Between the drone's two decks, 32 mm apart, lies a power board that rain and petrol must not reach. Design the wall round it, 50 a year. Datum: the lower deck's top at the aircraft's middle, x forward. The board is 156 x 60 mm, centred at x -24, 8 mm up. The wall also takes in a deck window from x 58 to 128, y ±24.5. Frame webs stand at y ±33. A heat sink, 40 mm wide, lies under the board in a second deck window, x -116 to -28 and y ±21, rises to 7.5 mm and runs out rearward to x -108. A like wall stands right under this one, below the deck. Leads of up to 4 mm, centred 24 mm up or higher, enter from behind between y -22 and 0, and from the front within y ±13. They are in place before the upper deck comes down. The battery's strap, 20 mm wide and 1.4 thick, drops through a slot in the upper deck, x 123 to 126 and y ±11.5, and runs forward close under that deck.

Board and webs leave 3 mm on each side, so the wall is thin: 1.6 mm, with its outside at y ±32.5. That clears the webs by 0.5 mm and the board by 0.9. Lengthwise it runs from x -104 to 134.5, round both board and window. It stands 31.7 mm high and so never holds the decks apart.

A closed frame with shaped gaps suits powder printing in PA12, which needs no tool for 50 a year and stands petrol. The foot is bonded to the deck with petrol-proof sealant.

At the rear, a gap 40.6 mm wide and 8 high lets the heat sink out. The gaps for leads start 21.4 mm up and are open at the top, so leads are laid in from above without unplugging, and sealant closes the gaps round them. They span y -25 to 1.5 behind and ±15 in front.

The printed wall alone would let rain and petrol in: it leaves a slit of 0.3 mm along its whole rim, others of 0.3 mm beside the heat sink and 0.5 over it, the second window leaves 1 mm between deck and heat sink on each side, right under the wall's rear end, and the strap's slot opens into the room. The same sealant shuts them all. The strap shares the front gap, so it is threaded through the upper deck first, and its slot is filled round it. There, and where it crosses the wall, sealant is worked into both its faces, as bare fabric would wick. A 2 mm bead then goes along the whole rim, on across the filled gaps, and round the heat sink, and more of it into the window's two slits, down to the wall below. The upper deck comes down while the bead is soft. To lift that deck again, or to change the strap, the seal must be cut and laid anew.

CAD program (CadQuery, mm):

```python
"""Wall between the decks. Bonded and sealed to the lower deck, round the power board and the deck window ahead of it."""

import cadquery as cq

ARM_Z = 262
PLATE = 2
ROOT_H = 16
LOWER_Z, UPPER_Z = ARM_Z - ROOT_H - PLATE, ARM_Z + ROOT_H
LOWER_TOP = LOWER_Z + PLATE
SPACER_L = UPPER_Z - LOWER_TOP
STANDOFF = 8
SINK = (68, 40, 36)
POWER_AT = (-144, -15)
POWER_PITCH = 7
GUARD_Y = 32.5
GUARD_X = (-104, 134.5)
GUARD_T = 1.6
GUARD_PLAY = 0.3  # under the upper deck and beside the heat sink, filled with sealant
BAY_Z = 270


def block(x0, x1, y0, y1, z0, z1):
    return cq.Workplane("XY", origin=(x0, y0, z0)).box(x1 - x0, y1 - y0, z1 - z0, centered=False)


def guard(ends, height, thick=GUARD_T):
    outer = block(*ends, -GUARD_Y, GUARD_Y, 0, height).edges("|Z").fillet(3)
    inner = (
        block(ends[0] + thick, ends[1] - thick, thick - GUARD_Y, GUARD_Y - thick, 0, height)
        .edges("|Z")
        .fillet(3 - thick)
    )
    return outer.cut(inner)


def notch(x, y0, y1, z0, z1):
    """A gap in an end wall, shut with sealant round all that passes it."""
    return block(x - 2 * GUARD_T, x + 2 * GUARD_T, y0, y1, z0, z1)


SINK_GAP = SINK[1] / 2 + GUARD_PLAY

high, lane = SPACER_L - GUARD_PLAY, BAY_Z - 2.6 - LOWER_TOP
upper = (
    guard(GUARD_X, high)
    .cut(notch(GUARD_X[0], -SINK_GAP, SINK_GAP, 0, STANDOFF))
    .cut(notch(GUARD_X[0], POWER_AT[1] - POWER_PITCH - 3, 1.5, lane, high))
    .cut(notch(GUARD_X[1], -15, 15, lane, high))
)

result = upper
```
